The deck is the floating platform between a drone's body and its tilting camera cradle. Datum: body centre, X forward, Y left.

- Rubber bushes with 9.4 mm necks grip it at (83, ±18), (-11, ±50) and (-61, ±18).
- Four metal pivot blocks stand on it, centred at (-31, ±52.75) and (53, ±45.75). Each has two M3 threads, 6 mm apart along X.
- Load: camera of 1.8 kg at 3 g. Its centre moves from about x = 0 to x = 34 as the camera is levelled.
- The deck moves 1.5 mm each way.
- Antenna plugs, 9.4 mm across, rise at (65, ±57.5) and must never be touched.
- Keep it light. Room: 180 x 130 mm.
- 200 a year.

The load is 1.8 x 9.81 x 3 = 53 N, and its centre always falls well inside the six bushes. A thin plate can therefore carry it, provided material runs on from the blocks to the bushes. Its own bending adds to the bushes' give, and is still to be tested. I use 2.5 mm phenolic laminate, routed to 166 x 122 mm, with the sides waisted between the two pairs of blocks and both ends cut back.

Bush holes are 9 mm, so the 9.4 mm necks hold by their own squeeze. Block holes are 3.1 mm: a close fit on M3, since they set the line of the pivots. The outline's corner by each antenna is rounded and stays more than 3 mm clear of the plug, twice the deck's travel.

Four strap slots and rows of 3.2 and 6.6 mm holes are also cut.

The part in build123d (millimetres):

```python
"""Deck."""

import math
from build123d import *

M3_CLEAR = 3.2
SIDES = (1, -1)
SLOT_W = 3.4
GEL_NECK = 9
DECK_T = 2.5
LINK_T = 5
DAMPERS = [(x, side * y) for x, y in ((83, 18), (-11, 50), (-61, 18)) for side in SIDES]
BLOCK_W = 9.5
BLOCK_PITCH = 6
BLOCK_HOLE = 3.1
PIVOT_X = -31
PIVOT_SPAN = 84
HINGE_Y, LINK_Y = 48, 36  # the faces on to which the screws draw the cradle's blocks
CAMERA_SCREW_HOLE = 6.6


def outline(corners):
    """A face from corners (x, y, radius)."""
    turns = []
    for before, (x, y, radius), after in zip(corners[-1:] + corners[:-1], corners, corners[1:] + corners[:1]):
        here = Vector(x, y)
        a, b = (Vector(*before[:2]) - here).normalized(), (Vector(*after[:2]) - here).normalized()
        half = math.acos(a.dot(b)) / 2
        turns.append((here + a * radius / math.tan(half), here + (a + b).normalized() * radius * (1 / math.sin(half) - 1), here + b * radius / math.tan(half)))
    edges = []
    for (start, middle, end), following in zip(turns, turns[1:] + turns[:1]):
        if (end - start).length > 1e-6:
            edges.append(Edge.make_three_point_arc(start, middle, end))
        if (following[0] - end).length > 1e-6:
            edges.append(Edge.make_line(end, following[0]))
    face = Face(Wire(edges))
    return face if face.normal_at().Z > 0 else -face


def paired(points):
    return [(x, side * y) for x, y in points for side in SIDES]


DECK_BLOCKS = paired([(PIVOT_X, HINGE_Y + BLOCK_W / 2), (PIVOT_X + PIVOT_SPAN, LINK_Y + LINK_T + BLOCK_W / 2)])


def block_screws(blocks):
    return [(x + way * BLOCK_PITCH / 2, y) for x, y in blocks for way in SIDES]


left = [(94, 8, 9), (94, 29, 10), (68, 28, 12), (60.5, 52, 5), (47, 52, 5), (38, 33, 9), (16, 33, 7), (14, 57, 5), (1, 57, 6), (-5, 61, 6), (-45, 61, 8), (-46, 26, 5), (-72, 30, 10), (-72, 7, 9)]
with BuildPart() as deck:
    with BuildSketch():
        add(outline([(80, 0, 3)] + left + [(-60, 0, 3)] + [(x, -y, r) for x, y, r in reversed(left)]))
        with Locations(*DAMPERS):
            Circle(GEL_NECK / 2, mode=Mode.SUBTRACT)
        with Locations(*block_screws(DECK_BLOCKS)):
            Circle(BLOCK_HOLE / 2, mode=Mode.SUBTRACT)
        with Locations(*paired([(-33, 32), (-47, 10), (-16, 27), (-7, 37), (35, 9), (60, 10)])):
            Circle(M3_CLEAR / 2, mode=Mode.SUBTRACT)
        with Locations(*paired([(-33, 15), (16, 14), (3, 24)]), (49, 0), (-11, 0)):
            Circle(CAMERA_SCREW_HOLE / 2, mode=Mode.SUBTRACT)
        with Locations(*paired([(7, 43)])):  # strap slots
            SlotOverall(20, SLOT_W, rotation=90, mode=Mode.SUBTRACT)
        with Locations(*paired([(27, 26)])):
            SlotOverall(20, SLOT_W, mode=Mode.SUBTRACT)
    extrude(amount=DECK_T)

result = deck.part
```
